- Takes cooling water from a distribution pipe into one condenser's hose, or back from it, and holds the pipe to a rack.
- Datum: the rear face of the rack's 2 mm steel plate, which has a 4 mm hole at each nipple.
- The pipe is stainless, 20 mm outside and 17 mm inside. Its axis runs 13 mm behind the datum, and 9.1 mm holes go through both its walls.
- The hose leaves straight backward. It is silicone, 6 mm bore and 10 mm outside, held by a clip 5 mm wide.
- Flow: 0.5 l/min through each nipple. Up to 2.5 l/min in the pipe must get past it.
- Water at 1 bar; leak test at 3 bar.
- 3,600 a year.

One turned part does two jobs here: it carries the pipe and feeds the hose. It is stainless 304, like the pipe, and is brazed in by torch. Its 9 mm shank leaves 0.1 mm on diameter in the pipe's holes for the filler.

The shank crosses the whole pipe and stands out 3 mm on the far side, where its end meets the plate. An M3 thread, 6 mm deep, takes a screw through the plate. About 2.7 mm of solid metal parts the thread's drilled end from the water. An 11 mm collar stops against the pipe and sets the depth.

Feed water enters by a 4 mm cross hole that points along the pipe, then leaves by a 4.2 mm bore at 8,330 / 13.9 = 600 mm/s. Beside the shank 4 mm stays free on each side for the other places.

Three teeth with 7.6 mm crests stretch the 6 mm hose. Their long slopes face the hose's end of entry, and their steep sides resist pulling off. They are 6 mm apart, so the 5 mm clip fits between two crests.

The model, in CadQuery:

```python
"""Nipple. Passes through the pipe: its blind end takes the screw through the rack's plate, its cross hole the water.

Drawn upright: z = 0 is the plate's rear face, Z points backward and X along the pipe.
"""

from math import radians, tan
import cadquery as cq

PIPE_D = 20
PIPE_OFF = 13
NIPPLE_D, NIPPLE_COLLAR, NIPPLE_BORE, NIPPLE_CROSS, NIPPLE_TAP = 9, 11, 4.2, 4, 6
HOSE_BORE = 6
BARB_CREST = 7.6
BARB_TOOTH = 6
BARB_TEETH = 3
BARB_L = BARB_TOOTH * BARB_TEETH
NIPPLE_L = PIPE_OFF + PIPE_D / 2 + 2 + BARB_L


def turned(profile):
    """Revolves a closed profile of (r, z) about the Z axis."""
    return cq.Workplane("XZ").polyline(profile).close().revolve(360, (0, 0, 0), (0, 1, 0))


def barb(z, bore=HOSE_BORE, crest=BARB_CREST):
    """Hose teeth from z upward."""
    teeth = [(r, z + i * BARB_TOOTH + h) for i in range(BARB_TEETH) for r, h in ((bore / 2, 0.5), (crest / 2, 1.4), (crest / 2, 1.8))]
    return [(bore / 2, z), *teeth, (bore / 2 - 0.1, z + BARB_L)]


def blind_thread(d, pitch, depth):
    """A tapped hole from z = 0 upward, with the drill's run-on and point."""
    core, end = (d - pitch) / 2, depth + 3 * pitch
    return turned([(0, 0), (d / 2, 0), (d / 2, depth), (core, depth), (core, end), (0, end + core / tan(radians(59)))])


COLLAR_Z = PIPE_OFF + PIPE_D / 2
NIPPLE_PROFILE = [(0, 0), (NIPPLE_D / 2 - 0.4, 0), (NIPPLE_D / 2, 0.4), (NIPPLE_D / 2, COLLAR_Z), (NIPPLE_COLLAR / 2, COLLAR_Z),
                  (NIPPLE_COLLAR / 2, NIPPLE_L - BARB_L), *barb(NIPPLE_L - BARB_L), (0, NIPPLE_L)]

bore = turned([(0, PIPE_OFF - NIPPLE_BORE / 2 / tan(radians(59))), (NIPPLE_BORE / 2, PIPE_OFF),
               (NIPPLE_BORE / 2, NIPPLE_L), (0, NIPPLE_L)])
cross_hole = cq.Workplane("YZ").center(0, PIPE_OFF).circle(NIPPLE_CROSS / 2).extrude(NIPPLE_D, both=True)

result = (
    turned(NIPPLE_PROFILE)
    .cut(blind_thread(3, 0.5, NIPPLE_TAP))
    .cut(bore)
    .cut(cross_hole)
)
```
